Design the body of a sleeve heater for a fibre splicer, 3,000 a year. Datum: middle of its underside on a flat deck; x along the fibre, y back, z up, mm.
- Deck: 2.9 mm tapping screws from below at (±39, 2), entering 7 mm.
- Trough at 200 °C: 62 long, brim 9.6 wide, top face z 11; ears screwed from below at (±24, 5.8) with 2.2 x 4.5 mm tapping screws through 0.5 mm of metal. A 3 mm sleeve is laid in from above; a 12 mm fingertip must not reach the metal.
- Fibre leaves both ends at z 11, on foam 5.5 long in x, 3 wide and 3 thick at x ±43.5, foam underside z 8.3.
- Lid: rim lands at z 13.5; turns on 2 mm pins at y 14.5, z 5, entering from the ends at |x| 50; needs a stop at 98° open, where its arms, at |x| 50.4 to 52.3, come down to z 1.5 at y 18.4. Magnets 6 x 3 at (±43.5, -6.3), flush with the top.

Room: 106 x 32; the lid covers up to 4.5 mm above the top round the ears.

The trough bolts straight to the body at 200 °C, which rules out the common housing plastics. PPS with 40 % glass stands it and moulds well.

The body is a hollow box, 100 x 22 x 13.5 mm, with 2 mm walls. The sleeve goes in through a slot 63 x 5.4 mm. A 12 mm fingertip sinks only 0.6 mm into that width, and the brim lies 2.5 mm below the top.

The trough's screws need more depth than the thin top has, so two posts rise 3.1 mm above it, under the lid. The deck screws get bosses 8.3 mm high, up to the floor of the fibre channels, which leaves 0.6 mm above the pilot holes. Pilot holes are 0.1 mm wider than I would use in unfilled plastic, because the filled PPS gives less.

Channels 6.2 mm wide run from the trough to both ends and hold the foam. Lugs at the rear corners are drilled 2.05 mm for the lid's pins, and low blocks behind them stop the open lid. The magnets sit in pockets in the top, with extra material beneath.

CAD program (FreeCAD, mm):

```python
"""Heater body."""

import math
import FreeCAD as App
import Part
from FreeCAD import Vector

BOSS_D = 6.2
PILOT_D = 2.35
SMALL_BOSS_D = 4.8
SMALL_PILOT_D = 1.8
FILLED = 0.1  # a pilot hole is so much wider in glass-filled PPS
SEAL_SEAT = 2.7
CLAMP_MAGNET = (6, 3)
HEATER_W = 100
HEATER_L = 22
HEATER_H = 13.5
HEATER_WALL = 2
END_SLOT = 8.6
TROUGH_L = 62
TROUGH_Z = 10.5
TROUGH_T = 0.5
GUARD_SLOT, SLEEVE_AXIS = 5.4, 11  # the trough hangs under this slot, out of a finger's reach
TROUGH_SCREWS, HEATER_SCREWS, HEATER_X, HEATER_MAGNET_Y = [(24, 5.8), (-24, 5.8)], [(39, 2), (-39, 2)], 43.5, -6.3
LID_Y = 14.5
LID_Z = 5
LID_PIN_D = 2
SIDES = (1, -1)
X_AXIS = Vector(1, 0, 0)
Z_AXIS = Vector(0, 0, 1)


def tan(degrees):
    return math.tan(math.radians(degrees))


def frustum(width, length, top_width, top_length, height):
    """A block centred on the Z axis, with its foot at z = 0 and a top of another size."""
    wedge = Part.makeWedge(
        -width / 2, 0, -length / 2, -top_length / 2, -top_width / 2,
        width / 2, height, length / 2, top_length / 2, top_width / 2,
    )
    return wedge.rotated(Vector(0, 0, 0), X_AXIS, 90)


def block(x, y, z, width, length, height, draft=1.0, radius=0.0):
    """A drafted block that rises from its foot at z, or hangs from it."""
    h = abs(height)
    inset = h * tan(draft)
    if radius:
        core_w = width - 2 * radius
        core_l = length - 2 * radius
        pieces = [frustum(core_w, length, core_w, length - 2 * inset, h)]
        for angle, sx, sy in [(0, 1, 1), (90, -1, 1), (180, -1, -1), (270, 1, -1)]:
            corner = Part.makeCone(radius, radius - inset, h, Vector(0, 0, 0), Z_AXIS, 90)
            corner = corner.rotated(Vector(0, 0, 0), Z_AXIS, angle)
            pieces.append(corner.translated(Vector(sx * core_w / 2, sy * core_l / 2, 0)))
        part = frustum(width, core_l, width - 2 * inset, core_l, h).multiFuse(pieces).removeSplitter()
    else:
        part = frustum(width, length, width - 2 * inset, length - 2 * inset, h)
    if height < 0:
        part = part.rotated(Vector(0, 0, 0), X_AXIS, 180)
    return part.translated(Vector(x, y, z))


def peg(d, height, draft=1.0):
    """A drafted post or cored hole, d across at its tip, which is the origin; its root lies at z = height."""
    return Part.makeCone(
        d / 2,
        d / 2 + abs(height) * tan(draft),
        abs(height),
        Vector(0, 0, 0),
        Vector(0, 0, math.copysign(1, height)),
    )


def pilot(d, depth):
    """A cored hole for a tapping screw, from its mouth at the origin to z = depth."""
    return peg(d - abs(depth) * tan(0.7), -depth, 0.7).translated(Vector(0, 0, depth))


def magnet_pocket(d, height):
    return Part.makeCylinder(d / 2 + 0.1, height)


def heater_hull(inset=0.0):
    return block(0, 0, -inset, HEATER_W - 2 * inset, HEATER_L - 2 * inset, HEATER_H, 1, 2.6 - inset)


def lid_bore(d, length=130):
    return Part.makeCylinder(d / 2, length, Vector(-length / 2, LID_Y, LID_Z), X_AXIS)


def fibre_ways():
    """The channels from both ends of the trough, in which the lower seals lie."""
    return [block(s * (HEATER_X - 4.3), 0.9, HEATER_H, 17.4, 6.2, SLEEVE_AXIS - SEAL_SEAT - HEATER_H, 3) for s in SIDES]


def centred_box(x, y, z, width, length, height):
    return Part.makeBox(width, length, height, Vector(x - width / 2, y - length / 2, z - height / 2))


drilled = True

under = HEATER_H - HEATER_WALL
body = heater_hull()
for s in SIDES:
    body = body.fuse(block(s * (HEATER_W / 2 - 2), LID_Y - 2, 0, 4, 10.4, LID_Z + 3, 1))
    body = body.fuse(block(s * (HEATER_W / 2 - 0.8), LID_Y + 1.3, 0, 6, 7.6, 1.5, 1))  # stops the open lid
body = body.cut(heater_hull(HEATER_WALL))
if drilled:
    body = body.cut(lid_bore(LID_PIN_D + 0.05))
for s in SIDES:
    body = body.fuse(block(s * (HEATER_X - 3.2), 0.9, under, 17, 9.2, -4.5))
    body = body.fuse(block(s * (HEATER_X + 0.5), HEATER_MAGNET_Y + 0.3, under, 9.6, 8, -2.4))
for x, y in HEATER_SCREWS:
    body = body.fuse(peg(BOSS_D, under).translated(Vector(x, y, 0)))
    body = body.cut(pilot(PILOT_D + FILLED, 7.7).translated(Vector(x, y, 0)))
for x, y in TROUGH_SCREWS:
    z = TROUGH_Z + TROUGH_T
    body = body.fuse(peg(SMALL_BOSS_D, 1).translated(Vector(x, y, z)))
    body = body.fuse(peg(SMALL_BOSS_D + 0.3, -4).translated(Vector(x, y, z + 5.6)))
    body = body.cut(pilot(SMALL_PILOT_D + FILLED, 4.6).translated(Vector(x, y, z)))
for s in SIDES:
    pocket = magnet_pocket(*CLAMP_MAGNET)
    body = body.cut(pocket.translated(Vector(s * HEATER_X, HEATER_MAGNET_Y, HEATER_H - CLAMP_MAGNET[1])))
for way in fibre_ways():
    body = body.cut(way)
body = body.cut(centred_box(0, 0, HEATER_H, TROUGH_L + 1, GUARD_SLOT, 2 * HEATER_WALL))
for s in SIDES:
    body = body.cut(centred_box(s * HEATER_W / 2, 0, HEATER_H, 5, END_SLOT, 6.4))
    body = body.cut(block(s * HEATER_W / 2, 0, HEATER_H, 1.6, END_SLOT + 0.5, 1 - HEATER_H))

result = body.removeSplitter()
Part.show(result)
```
